Two upright columns at the back of a robot's barrel each hold up a top plate and also house an air cleaner; 400 a year. Distances "out" are from the barrel's axis, heights from the floor plate. The top plate is 672 mm up. Both plates take M4 screws 152 mm out, 57 mm either side of the column's middle. Downward load is up to 350 N. Inside go a filter drawer and a plasma cell, both about 85 mm wide. Room air enters by vents in the shell, inner radius 200 mm, 82 mm wide and 113 to 235 mm up, and must not mix with the barrel's air there. The shell is held by M3 screws 180 mm out, 55 up, 55 either side. One column carries two pumps on its side, 152 out, 408 and 466 up, with 28 mm motors reaching in; M3 screws hold each pump 24 mm above and below its middle. The other column has an air sensor instead, on M3 screws in the back, 36 either side and 210 up. In both, M3 screws hold the cell to the back, 25 either side and 140 up, and a lid over the vents' room to the sides, 150 out and 263 up. Leads pass the sides in 22 mm bushes, 152 out, 285 and 510 up, and the back in a 12 mm bush, 120 up. Clips sit in 4.8 mm holes in the back, 29 either side and 420 up. The pumps' column also has cable grips in the back, in holes of 12.7 and 8 mm, 495 up, 24 and 6 from the middle, away from the pumps. Hoses move at radius 120 and less; 150 mm is free sideways, but only 131 at the floor plate, between cable bushes.

One folded channel serves as column and duct, which saves a separate frame. It is 1.5 mm aluminium 5052-H32, cut by laser and bent.

The channel is 92 mm wide outside and 89 inside, so drawer and cell slide in from the front. Its back stands 122 mm out, clear of the hoses. Between 100 and 258 mm up, the side walls run on to 193.8 mm out and end about 1 mm short of the shell. Elsewhere they stop at 177. The longer stretch closes the sides of the room behind the vents; a separate lid and floor close it above and below. The 1 mm slit along the shell would let room air and barrel air mix. So before the shell goes on, closed-cell foam 2 mm thick and 6 wide is stuck inside it, along both walls and the front edges of lid and floor; the slit squeezes it to about half. The lid also leaves slots up to 3 mm wide along the side walls and the back, and the floor up to 0.5 mm; silicone sealant closes these, and the lid's 10 mm holes round their leads.

Feet 28 mm wide turn outward at both ends to meet the plates' screws, and two front tabs take the shell's. Clinch nuts give the thin sheet its threads.

The channel sees 350 / 230 = 1.5 MPa where lead holes pierce both sides. Its feet are weaker. Where they lie flat, the plates bear on them beside the bend, 2.3 mm from the wall's middle: 175 × 2.3 / 10.5 = 38 MPa. But if a bend is a little off square, they are loaded at the screws, 12 mm from the wall, and reach 175 × 12 / 10.5 = 200 MPa, about yield, so they need a load test. Both columns have the same holes, pumps or not, so one part serves both sides. On the column without the air sensor, that sensor's two 4.2 mm holes, 210 mm up, and its lead hole in the lid would open the vents' room to the barrel, so aluminium tape covers all three.

The part in FreeCAD (millimetres):

```python
"""Air duct: a channel that is both a column of the frame and an air cleaner's duct.

The barrel's axis is x = y = 0, and the duct stands toward -y, which is bearing 0; bearings are degrees from there toward +x.
z counts from the ground under the robot, so the floor plate's top lies at z = 340.
"""

import math
import FreeCAD as App
import Part
from FreeCAD import Vector

HATCH_Z = 395
HATCH_SCREW_X = 55
PLATE_T = 5
FLOOR_Z = 335
TOP_Z = 1012
FLOOR_TOP = FLOOR_Z + PLATE_T
DUCT_T, DUCT_HALF, DUCT_BACK, DUCT_FRONT, DUCT_FOOT = 1.5, 46, 122, 180, (57, 152)
VENT_ROOM_Z = 440
LID_Z = 590
PUMP_Z = (748, 806)
PUMP_OUT = 152
SNIFFER_Z = 550  # the air sensor's screws; on the column without it, tape covers their holes
LOOP_Z = 835
CLIP_Z = 760
CLEAR = {3: 3.4, 4: 4.5, 5: 5.5, 6: 6.6}
CLINCH = {3: (4.2, 6.3, 1.5), 4: (5.4, 7.9, 2), 5: (6.4, 8.7, 2)}  # self-clinching nuts: hole, body, height


def facing(d, out, z, x=0):
    """A round cutter that goes 4 inward, toward +y, from a place in front of a wall."""
    return Part.makeCylinder(d / 2, 4, Vector(x, -out, z), Vector(0, 1, 0))


def outline(*corners):
    """A face through corners (x, y), or (x, y, radius) where one is rounded."""
    points, edges, ends = [Vector(c[0], c[1], 0) for c in corners], [], []
    for k, corner in enumerate(corners):
        p, radius = points[k], corner[2] if len(corner) > 2 else 0
        a, b = (points[k - 1] - p).normalize(), (points[(k + 1) % len(points)] - p).normalize()
        half = a.getAngle(b) / 2
        reach = radius / math.tan(half)
        middle = p + (a + b).normalize() * (radius * (1 / math.sin(half) - 1)) if radius else None
        ends.append((p + a * reach, middle, p + b * reach))
    for k, (start, middle, end) in enumerate(ends):
        if (start - ends[k - 1][2]).Length > 1e-6:
            edges.append(Part.LineSegment(ends[k - 1][2], start).toShape())
        if middle is not None:
            edges.append(Part.Arc(start, middle, end).toShape())
    return Part.Face(Part.Wire(edges))


def beside(corners, distance):
    """An open run of corners moved to its left, with its radii kept concentric."""
    points = [Vector(c[0], c[1], 0) for c in corners]
    ways = [(b - a).normalize() for a, b in zip(points, points[1:])]
    moved = []
    for corner, p, a, b in zip(corners, points, ways[:1] + ways, ways + ways[-1:]):
        left = Vector(-a.y - b.y, a.x + b.x, 0) * (1 / (1 + a.dot(b)))
        radius = corner[2] - math.copysign(1, a.cross(b).z) * distance if len(corner) > 2 else 0
        moved.append(((p + left * distance).x, (p + left * distance).y, max(radius, 0)))
    return moved


def bent(thickness, *corners):
    """The section of a bent sheet whose middle runs through the corners; the inside radius is one thickness."""
    middle = [corners[0], *[(*c, thickness * 1.5) for c in corners[1:-1]], corners[-1]]
    return outline(*beside(middle, thickness / 2), *beside(middle, -thickness / 2)[::-1])


def strip(section, low, high):
    """A bent section, extruded between two heights."""
    return section.translated(Vector(0, 0, low)).extrude(Vector(0, 0, high - low))


CELL_SCREWS, SNIFFER_SCREWS, PUMP_EAR, LID_SCREW = ((-25, 480), (25, 480)), ((-36, SNIFFER_Z), (36, SNIFFER_Z)), 24, (150, LID_Z + 13)
DUCT_WAY_Z = (625, 850)
GRIPS = {"supply": (12.7, -24), "bus": (8, -6)}
CLIP_PEG_X = 29
CLIP_PEG = 4.8
REED_LEAD_Z = 460
VENT_WALL_OUT = 193.8  # about 1 short of the shell; foam stuck inside the shell closes the slit


def across(d, x, out, z):
    """A round cutter that goes 3 into the duct from a place on its side wall."""
    return Part.makeCylinder(d / 2, 3, Vector(x, -out, z), Vector(-math.copysign(1, x), 0, 0))


x, back, half_t = DUCT_HALF - DUCT_T / 2, -DUCT_BACK - DUCT_T / 2, DUCT_T / 2
sheets, holes = [], []
for reach, low, high in ((DUCT_FRONT - 2 * DUCT_T, FLOOR_TOP + 2 * DUCT_T, TOP_Z - 2 * DUCT_T), (VENT_WALL_OUT, VENT_ROOM_Z, LID_Z + 8)):
    sheets.append(strip(bent(DUCT_T, (-x, -reach), (-x, back), (x, back), (x, -reach)), low, high))
for side in (-1, 1):
    sheets.append(strip(bent(DUCT_T, (side * x, -165), (side * x, half_t - DUCT_FRONT), (side * 63, half_t - DUCT_FRONT)), HATCH_Z - 14, HATCH_Z + 14))
    for z, up in ((FLOOR_TOP, 1), (TOP_Z, -1)):
        foot = strip(bent(DUCT_T, (side * x, z + up * 15), (side * x, z + up * half_t), (side * 65, z + up * half_t)), DUCT_FOOT[1] - 14, DUCT_FOOT[1] + 14)
        sheets.append(foot.rotated(Vector(0, 0, 0), Vector(1, 0, 0), 90))
    holes.append(Part.makeCylinder(CLINCH[4][0] / 2, 800, Vector(side * DUCT_FOOT[0], -DUCT_FOOT[1], TOP_Z), Vector(0, 0, -1)))
    holes.append(facing(CLINCH[3][0], DUCT_FRONT + 1, HATCH_Z, side * HATCH_SCREW_X))
    holes.append(facing(CLIP_PEG, DUCT_BACK + 3, CLIP_Z, side * CLIP_PEG_X))
    holes.append(across(CLEAR[3], side * DUCT_HALF, *LID_SCREW))
    holes += [across(22, side * DUCT_HALF, 152, z) for z in DUCT_WAY_Z]
holes += [across(29, DUCT_HALF, PUMP_OUT, z) for z in PUMP_Z]
holes += [across(CLINCH[3][0], DUCT_HALF, PUMP_OUT, z + ear) for z in PUMP_Z for ear in (-PUMP_EAR, PUMP_EAR)]
holes += [facing(CLINCH[3][0], DUCT_BACK + 3, z, x) for x, z in CELL_SCREWS + SNIFFER_SCREWS]
holes.append(facing(12, DUCT_BACK + 3, REED_LEAD_Z))
holes += [facing(d, DUCT_BACK + 3, LOOP_Z, x) for d, x in GRIPS.values()]

duct = sheets[0].multiFuse(sheets[1:]).removeSplitter()
result = duct.cut(holes).removeSplitter()
Part.show(result)
```
